The low-voltage winding of a transformer coil, Ø117 inside and Ø142 outside, ends 10 mm short of the plane on which the coil's support blocks bear, and this part fills that step at top and bottom so that the blocks can press on the winding. Four blocks, 24 mm wide and starting 59 from the axis, lie 30° to either side of the front and rear directions, and press on the whole coil with up to 5.4 kN. At the top end two copper bars, each 15 wide and centred 11 to either side of the front centreline, rise from the winding 62 and 70 from the axis; the part is oven-dried, works in oil of up to 115 °C, and is needed 3,000 times a year.

This is a packing piece that must insulate, stay flat and carry the clamping force. It is routed from laminated pressboard, which takes up oil and needs no tool for its shape.

- **Ring:** 117 to 142 in diameter and 10 high, so it covers the winding's end and brings it level with the blocks' plane.
- **Gap:** 41 wide at the front, cut right through. The two bars together span 2 × (11 + 7.5) = 37, which leaves 2 mm at each side.
- **Support:** the front blocks come within 19 mm of the centreline, so only their inner corners overhang the gap, by 1.4 mm. A much wider gap would take away their footing.
- **Pressure:** each block covers about 12 × 24 = 288 mm² of the ring. Even if this winding took the whole 5.4 kN, that would be 4.7 MPa.

The bottom end has no bars, but uses the same part, so only one kind is cut and stocked.

CAD program (FreeCAD, mm):

```python
"""LV edge ring. Levels the winding's end for the blocks; the bars leave by its gap."""

import FreeCAD as App
import Part
from FreeCAD import Vector

LV_COIL_ID, LV_COIL_OD = 117, 142
COIL_H = 220
WINDING_H = 200
EDGE_RING_H = (COIL_H - WINDING_H) / 2
BAR_W = 15
BAR_T = 2
BAR_OFFSET = 11


def ring(bore, outside, height):
    return Part.makeCylinder(outside / 2, height).cut(Part.makeCylinder(bore / 2, height))


gap_w = 2 * (BAR_OFFSET + BAR_T) + BAR_W
gap = Part.makeBox(gap_w, LV_COIL_OD, EDGE_RING_H, Vector(-gap_w / 2, -LV_COIL_OD, 0))

result = ring(LV_COIL_ID, LV_COIL_OD, EDGE_RING_H).cut(gap).removeSplitter()
Part.show(result)
```
